A battery bracket at the tail of a field vehicle has a top plate and two cheeks, and is open below and behind. Design the piece that closes it.

Positions are from the tank in front of it (distance behind) and from the upper face of the tank's floor plate (height).

- The cheeks' inner faces are 272 mm apart.
- Their free edge runs level at height 0 from the tank to 40 mm behind, then to 235 mm behind at height 190, then straight up to the top plate, whose underside is at 223.
- Two battery straps, 1.5 mm thick, come out rearward directly under the top plate.
- The piece must keep the thin cheeks from folding sideways under a tilting load of 310 N m, and keep out mud and branches.
- Yearly need: 30.

Closed on this side, the open channel becomes a box, and its cheeks can no longer lean sideways. As the box's lower side it takes the 310 N m. Its foot lies 223 mm under the top plate, but it slopes at 44°, so the lever is 160 mm and the force along it 1.9 kN. Across 272 x 3 mm of S235 that is about 2.4 MPa.

It is one laser-cut strip, 272 mm wide, with two folds. The long flat runs up the 44° slope for about 270 mm, and a short upright of 29 mm closes the rear. It fits between the cheeks with its outside flush with their edges, so the welds run along two open corners. A fold at the knee saves a seam there, where banks and branches hit first.

The upright stops at height 219, 4 mm under the top plate. The straps leave through that gap and pass over the edge.

If the strip ended at the foot of the slope, a slot of 40 x 272 mm would stay open below, between it and the tank, and let in mud and branches. So it has a second fold there, with a level lip 32 mm long that runs forward flush with the cheeks' lower edges. The 8 mm left to the tank drains the box.

The model, in FreeCAD:

```python
"""Bracket face. y points forward and starts at the tank's front, 295 mm ahead of its rear face; z is the height."""

import FreeCAD as App
import Part
from FreeCAD import Vector

TANK_T = 3
BRACKET_HALF = 140
BRACKET_SHEET = 4
BRACKET_TOP = 227
BRACKET_REAR = -530
BRACKET_CHIN = 190
BRACKET_HEEL = -335
BRACKET_LIP = 32  # leaves 8 mm to the tank as a drain


def folded(t, x, corners):
    """Sheet metal from -x to x, from the outside corners (y, z) of its profile, folded at an inside radius of t."""
    points = [Vector(-x, y, z) for y, z in corners]
    # normals of the flats, into the sheet
    normals = [Vector(1, 0, 0).cross(a - b).normalize() for a, b in zip(points, points[1:])]
    first, last = points[0], points[-1]
    first_inside, last_inside = first + normals[0] * t, last + normals[-1] * t
    outside, inside = [], []
    a, b = first, first_inside
    for p, u, v in zip(points[1:-1], normals, normals[1:]):
        middle = (u + v).normalize()
        centre = p + middle * (2 * t / middle.dot(u))
        outside += [
            Part.LineSegment(a, centre - u * (2 * t)),
            Part.Arc(centre - u * (2 * t), centre - middle * (2 * t), centre - v * (2 * t)),
        ]
        inside += [
            Part.LineSegment(b, centre - u * t),
            Part.Arc(centre - u * t, centre - middle * t, centre - v * t),
        ]
        a, b = centre - v * (2 * t), centre - v * t
    outside.append(Part.LineSegment(a, last))
    inside.append(Part.LineSegment(b, last_inside))
    lines = outside + [Part.LineSegment(last, last_inside)] + inside[::-1] + [Part.LineSegment(first_inside, first)]
    profile = Part.Wire([line.toShape() for line in lines])
    return Part.Face(profile).extrude(Vector(2 * x, 0, 0))


x = BRACKET_HALF - BRACKET_SHEET
corners = [(BRACKET_HEEL + BRACKET_LIP, 0), (BRACKET_HEEL, 0), (BRACKET_REAR, BRACKET_CHIN), (BRACKET_REAR, BRACKET_TOP - 2 * BRACKET_SHEET)]  # the straps pass over its top edge
face = folded(TANK_T, x, corners)

result = face
Part.show(result)
```
